When a robot's arm overruns its travel, it hits a polyurethane sleeve, and something has to hold that sleeve to the frame. That is your part.

The frame's cast-iron wall has a plain Ø28.00 hole, 27 mm long. On one side the arm swings past; there the sleeve must stand out from the wall, 24 mm bore, 50 mm outside and 29 mm long. On the other side is a gearbox with oil, where a space Ø40 and 20 mm high is free above the hole. The part goes in from the gearbox side. It must not let oil through, nor work its way out towards the arm.

Allow 25 kN sideways in a crash, centred 20 mm out from the wall: one of the two sleeves in a robot is struck only on its outer 20 mm. Sleeves are replaced, this part is not. There are two in each robot, 2,000 a year.

Bending sets the free end. A 25 kN push on a 20 mm lever is 500 N m, which gives about 326 MPa in Ø25. Plain carbon steel would leave little or no margin against a repeated crash, so I use 42CrMo4, turned from quenched and tempered bar, which yields at about 750 MPa.

The free end is 30 mm long, enough for the 29 mm sleeve. At Ø25 it stretches the 24 mm bore by 1 mm, so the sleeve grips without a fastener.

The seat is Ø28.04 along the full 27 mm of the hole. Its 0.04 mm press holds the pin and keeps the oil back, and the seat is ground to hold that fit. Being larger than the free end, it lets the pin pass through the hole before the press begins.

A Ø32 head, 3 mm thick, stops against the gearbox side, so the pin cannot creep towards the arm.

CAD program (CadQuery, mm):

```python
"""Damper pin. z runs from the robot's middle plane towards the gearbox; the frame's wall lies from z = 88 to z = 115."""

import cadquery as cq

LEAD_IN = 0.5  # chamfer on seats, spigots and shaft ends
PRESS = 0.04
FORK_GAP = 88
DAMPER_SEAT = 28
DAMPER_BOSS = 115

shank = (
    cq.Workplane("XY", origin=(0, 0, FORK_GAP - 30))
    .circle(25 / 2)
    .extrude(30)
    .edges("<Z")
    .chamfer(LEAD_IN)
)

seat = (
    cq.Workplane("XY", origin=(0, 0, FORK_GAP))
    .circle((DAMPER_SEAT + PRESS) / 2)
    .extrude(DAMPER_BOSS - FORK_GAP)
    .edges("<Z")
    .chamfer(LEAD_IN)
)

head = (
    cq.Workplane("XY", origin=(0, 0, DAMPER_BOSS))
    .circle(32 / 2)
    .extrude(3)
    .edges("%CIRCLE")
    .chamfer(LEAD_IN)
)

pin = shank.union(seat).union(head)

result = pin
```
